Each foam wing of a model glider slides sideways into a socket and must click home, then come off again without tools. Two latches an aircraft makes 24,000 a year. Datum is the wing's root face, which rests on the socket's 2 mm floor. The floor has a slot 9.6 mm wide and 4.4 mm high, with a 12 mm hole in the hull behind it. The wing's underside lies about 3.3 mm below the slot's lower edge, and the socket's lip covers the first 7.5 mm of the wing. Other parts carry lift and twist; this one resists only an outward pull of 10 N. A thumb should release it with about 5 N, in heat and cold.

A single ABS moulding can be spring, hook and button together. ABS takes the small, repeated bending, and one part per wing keeps assembly to a drop of glue.

The arm is 8 mm wide and 2.0 mm thick, 0.4 mm less than the base, and free for 30 mm from its base to the barb. Its barb hangs 1.3 mm down behind the socket's floor, with 0.15 mm of play and a square face. A ramp in front lifts it as the wing goes in. The 10 N pull bears on about 10 mm², or 1 MPa.

The button sits 12 mm from the root face, clear of the lip. It hangs 5.7 mm under the arm, so about 2.4 mm stands out of the wing. Pressing it up bends the arm: with ABS, whose E stays near 2200 MPa, raising the barb 1.3 mm takes about 4.8 N and strains the arm's root by about 0.7%. A 2.4 mm arm of PA6 would take about 4.5 N, but only moist and at room temperature. In hard frost, or when dry, nylon's E nears 3000 MPa and the force 11 N, over twice the 5 N asked.

The base is 24 x 16 mm, to spread the load in soft foam, and has four 2.4 mm holes that the glue fills.

CAD program (FreeCAD, mm):

```python
"""Wing latch. A sprung arm whose barb drops behind the seat's floor; the button under the wing lifts it with about 5 N. Moulded in ABS, whose stiffness changes little in frost or when dry."""

import math

import FreeCAD as App
import Part
from FreeCAD import Vector

SEAT_FLOOR = 2
LATCH_T = 2.4  # the base, which fills its pocket in the wing
LATCH_ARM_T = 2.0  # the arm, thinned from above for ABS
LATCH_W = 8
LATCH_BASE = (28, 52, 16)
BARB = 1.3
BUTTON = (12, 5.7)  # from the root face, and how far it hangs under the arm; the seat's lip guards it


def rounded_rectangle(x, z, length, width, radius):
    """A wire parallel to XY, centred on (x, 0, z)."""
    x0, x1 = x - length / 2, x + length / 2
    y0, y1 = -width / 2, width / 2
    r = radius
    up = Vector(0, 0, 1)
    return Part.Wire([
        Part.makeLine(Vector(x0 + r, y0, z), Vector(x1 - r, y0, z)),
        Part.makeCircle(r, Vector(x1 - r, y0 + r, z), up, 270, 360),
        Part.makeLine(Vector(x1, y0 + r, z), Vector(x1, y1 - r, z)),
        Part.makeCircle(r, Vector(x1 - r, y1 - r, z), up, 0, 90),
        Part.makeLine(Vector(x1 - r, y1, z), Vector(x0 + r, y1, z)),
        Part.makeCircle(r, Vector(x0 + r, y1 - r, z), up, 90, 180),
        Part.makeLine(Vector(x0, y1 - r, z), Vector(x0, y0 + r, z)),
        Part.makeCircle(r, Vector(x0 + r, y0 + r, z), up, 180, 270),
    ])


start, end, wide = LATCH_BASE
catch = -SEAT_FLOOR - 0.15

middle = (start + end) / 2
base = Part.Face(rounded_rectangle(middle, 0, end - start, wide, 2)).extrude(Vector(0, 0, LATCH_T))
for x in (middle - 6, middle + 6):
    for y in (-4, 4):
        base = base.cut(Part.makeCylinder(1.2, LATCH_T, Vector(x, y, 0)))  # the glue keys into these

profile = [(catch - 4, LATCH_ARM_T), (catch - 4, 0.7), (catch - 0.6, -BARB), (catch, -BARB), (catch, 0), (start + 1, 0), (start + 1, LATCH_ARM_T)]
points = [Vector(x, -LATCH_W / 2, z) for x, z in profile]
arm = Part.Face(Part.makePolygon(points + points[:1])).extrude(Vector(0, LATCH_W, 0))

draft = BUTTON[1] * math.tan(math.radians(3))
button = Part.makeLoft([
    rounded_rectangle(BUTTON[0], -BUTTON[1], 3.6 - 2 * draft, LATCH_W - 1 - 2 * draft, 1 - draft),
    rounded_rectangle(BUTTON[0], 0, 3.6, LATCH_W - 1, 1),
], True, True)

result = base.multiFuse([arm, button]).removeSplitter()
Part.show(result)
```
